Three of these gears turn a wheel hub from a central sun, at 5:1. They run on fixed pins in an oil bath.

- Sun: 15 teeth of module 2, profile shift +0.25. Hub ring: 75 internal teeth, shift −0.25. Pressure angle 20°.
- Pins: 20 mm thick, 45 mm from the sun's axis.
- Each gear turns on a drawn-cup needle bearing, 26 mm outside and 20 long, pressed into it.
- Walls 24.6 mm apart stand at both ends, each with a 1 mm thrust washer 35 mm across.
- Peak torque at the hub is 1,030 N m, so each gear takes 4.6 kN at both meshes, and 9.2 kN on its pin. Both directions occur.
- Speed: 125 rpm. 600 a year.

The gap between sun and ring asks for (75 − 15) / 2 = 30 teeth. A shift of −0.25 matches the sun's +0.25 and keeps the centres at 45 mm.

Every tooth is loaded on both flanks in each turn, once by the sun and once by the ring, so its root bends both ways. Case-hardened 16MnCr5 suits that: hard flanks over a tough core. The gear is turned, hobbed and hardened, and then bore and faces are ground.

Between the washers there are 22.6 mm. The gear is 22 mm wide, which leaves 0.6 mm of end play and covers the 20 mm bearing. The nominal tooth stress is 4,600 / (22 × 2) = 105 MPa before the form factor.

The bore is 25.98 mm, a press fit that gives the thin cup its shape. From there to the tooth roots are 14 mm of steel, so the bearing stays round under load. Teeth are thinned by 0.06 mm for backlash.

The model, in CadQuery:

```python
"""Second planet."""

from math import acos, cos, degrees, pi, radians, sin, tan
import cadquery as cq

CUP = 0.01
LEAD_IN = 0.5
NEEDLE_2_R = 13
PLANET_2_W = 22

# Involute spur teeth of 20 degrees, the first on +X
MODULE = 2
TEETH = 30
SHIFT = -0.25
THINNED = 0.06
ADDENDUM = 1
DEDENDUM = 1.25
PITCH = MODULE * TEETH / 2
TIP = PITCH + MODULE * (ADDENDUM + SHIFT)
ROOT = PITCH - MODULE * (DEDENDUM - SHIFT)
PAST = TIP + 0.1 * MODULE  # the teeth are drawn past the blank


def polar(radius, angle):
    return radius * cos(radians(angle)), radius * sin(radians(angle))


def flank():
    """One flank from root to tip, as (radius, degrees from the tooth's middle)."""
    press = radians(20)
    base = PITCH * cos(press)
    start = max(ROOT, base)
    width = MODULE * (pi / 2 + 2 * SHIFT * tan(press)) - THINNED
    points = []
    for share in (0, 0.12, 0.35, 0.65, 1):
        radius = start + (PAST - start) * share
        roll = acos(min(base / radius, 1))
        points.append((radius, degrees(width / PITCH / 2 + tan(press) - press - tan(roll) + roll)))
    return points


def toothed():
    side, step = flank(), 360 / TEETH
    foot = side[0][1]
    outline = cq.Workplane("XY").moveTo(*polar(ROOT, -foot))
    for angle in (step * k for k in range(TEETH)):
        up = [polar(r, angle - a) for r, a in side]
        down = [polar(r, angle + a) for r, a in side[::-1]]
        outline = (
            outline.lineTo(*up[0])
            .spline(up[1:], includeCurrent=True)
            .threePointArc(polar(PAST, angle), down[0])
            .spline(down[1:], includeCurrent=True)
            .lineTo(*polar(ROOT, angle + foot))
            .threePointArc(polar(ROOT, angle + step / 2), polar(ROOT, angle + step - foot))
        )
    return outline.close()


blank = (
    cq.Workplane("XY")
    .circle(TIP)
    .circle(NEEDLE_2_R - CUP)
    .extrude(PLANET_2_W)
    .edges("%CIRCLE")
    .chamfer(LEAD_IN)
)

result = blank.intersect(toothed().extrude(PLANET_2_W), clean=True)
```
